Inside a robot arm's joint, this part holds the motor's stator and the rotor's rear bearing behind a strain wave gear. Heights count rearward from the gear ring's rear face. The ring has a 74 mm pilot, 1.5 mm high, and eight M3 screws on a 70 mm circle pass through it; the turning parts inside, 63 mm across, end flush with its face, all but a hub, 20 mm across, that runs on to the bearing. The bearing (17 x 26 x 5) starts at 4 mm and the stator (64 across, 20 long) at 6.5 mm, with windings 3.6 mm longer at each end and up to 60 mm across. The rotor's magnet ring, 36 mm inside, starts at 6 mm, and its shaft fills it from 10 mm. Everything slides into a 76 mm bore. A flat bundle of leads, 11 mm wide, comes from the rear and leaves outward at 7.5 mm, midway between two screws. Four M2.5 screws on a 69 mm circle hold a brake behind. The motor's peak is 3.4 N m; 600 a year.

Stator, bearing and gear must share one axis, or the air gap and the gear's mesh run uneven. So one turned piece of 6061-T6 carries all three seats.

In front, a 1.2 mm lip with a 74 mm bore slips over the ring's pilot. Inside the lip the face is set back by 0.5 mm over a 65 mm circle, which keeps it off the gear's turning parts. A 1.5 mm floor carries the bearing's hub, 31 mm across, which stands inside the front windings.

The stator sits in a 64.04 mm bore on a narrow step, with 0.04 mm for retaining compound. The wall round it is 6 mm thick and the eight 3.4 mm screw holes run down its middle. The four M2.5 threads lie between them.

A milled notch, 14 mm wide and 4.4 mm deep, lets the leads pass. It leaves 1.6 mm of wall over the stator.

The part in FreeCAD (millimetres):

```python
"""Motor sleeve."""

import FreeCAD as App
import Part
from FreeCAD import Vector
from math import cos, radians, sin

PITCH = {2: 0.4, 2.5: 0.45, 3: 0.5, 4: 0.7, 5: 0.8, 6: 1.0, 8: 1.25}
CLEAR = {2: 2.4, 2.5: 2.9, 3: 3.4, 4: 4.5, 5: 5.5, 6: 6.6, 8: 9.0}
BOND = 0.04  # play of a seat that retaining compound fills
UP = Vector(0, 0, 1)


def polar(r, angle):
    return r * cos(radians(angle)), r * sin(radians(angle))


DRUM_BORE = 76
CUP_R = 31.5
SPLINE_SCREW_R = 35
RING_PILOT = (74, 1.5)
REGISTER_LIP = 1.2
REAR_BEARING = (17, 26, 5)
STATOR_D = 64
BOARD_SCREW_R = 34.5
WAY_ANGLE = -67.5


def drum(spline_top, stack):
    """The heights in a joint follow from its gear and its motor's stack."""
    stator_z = spline_top + 6.5
    return {"spline_top": spline_top, "rear_z": spline_top + 4, "stator_z": stator_z, "sleeve_top": stator_z + stack}


LONG = drum(spline_top=50, stack=20)


def circle_of(r, count, z=0, start=0):
    return [Vector(*polar(r, start + 360 * k / count), z) for k in range(count)]


def turn(*points):
    """A body of revolution about z through corners (radius, z)."""
    corners = [Vector(r, 0, z) for r, z in points]
    face = Part.Face(Part.makePolygon(corners + corners[:1]))
    return face.revolve(Vector(0, 0, 0), UP, 360)


def drill(shape, places, d, depth):
    for p in places:
        shape = shape.cut(Part.makeCylinder(d / 2, depth, p - UP * depth))
    return shape


def tap(shape, places, d, depth):
    """A blind thread; its core hole goes two pitches deeper."""
    shape = drill(shape, places, d, depth)
    return drill(shape, places, round(d - PITCH[d], 2), depth + 2 * PITCH[d])


def make_motor_sleeve(size=LONG):
    """The circular spline's pilot centres it on the gear. That ring's rear face is z = 50, and z runs rearward."""
    r, bore = DRUM_BORE / 2 - 0.02, (REAR_BEARING[1] + BOND) / 2
    rear_z, stator_z, sleeve_top = size["rear_z"], size["stator_z"], size["sleeve_top"]
    top, foot = rear_z + REAR_BEARING[2], size["spline_top"]
    pilot_r, lip_z, stator_r = RING_PILOT[0] / 2, foot - REGISTER_LIP, STATOR_D / 2 + 0.02

    case = turn(
        (bore - 1.3, foot + 0.5), (CUP_R + 1, foot + 0.5), (CUP_R + 1, foot),
        (pilot_r, foot), (pilot_r, lip_z),
        (r - 0.3, lip_z), (r, lip_z + 0.3),
        (r, sleeve_top - 0.8), (r - 0.8, sleeve_top),
        (stator_r + 0.3, sleeve_top), (stator_r, sleeve_top - 0.3),
        (stator_r, stator_z), (STATOR_D / 2 - 1.2, stator_z),
        (STATOR_D / 2 - 1.2, foot + 2), (bore + 2.5, foot + 2), (bore + 2.5, top),
        (bore + 0.3, top), (bore, top - 0.3),
        (bore, rear_z), (bore - 1.3, rear_z),
    )
    case = drill(case, circle_of(SPLINE_SCREW_R, 8, sleeve_top), CLEAR[3], sleeve_top - foot)
    case = tap(case, circle_of(BOARD_SCREW_R, 4, sleeve_top, WAY_ANGLE + 45), 2.5, 7.2)
    case = case.cut(cable_notch(foot + 3, sleeve_top))
    return case.removeSplitter()


def cable_notch(z0, z1, angle=WAY_ANGLE):
    notch = Part.makeBox(50 - 33.6, 14, z1 - z0, Vector(33.6, -7, z0))
    upright = [e for e in notch.Edges if e.BoundBox.ZLength > (z1 - z0) / 2]
    notch = notch.makeFillet(3.3, upright)
    notch.rotate(Vector(0, 0, 0), UP, angle)
    return notch


result = make_motor_sleeve()
Part.show(result)
```
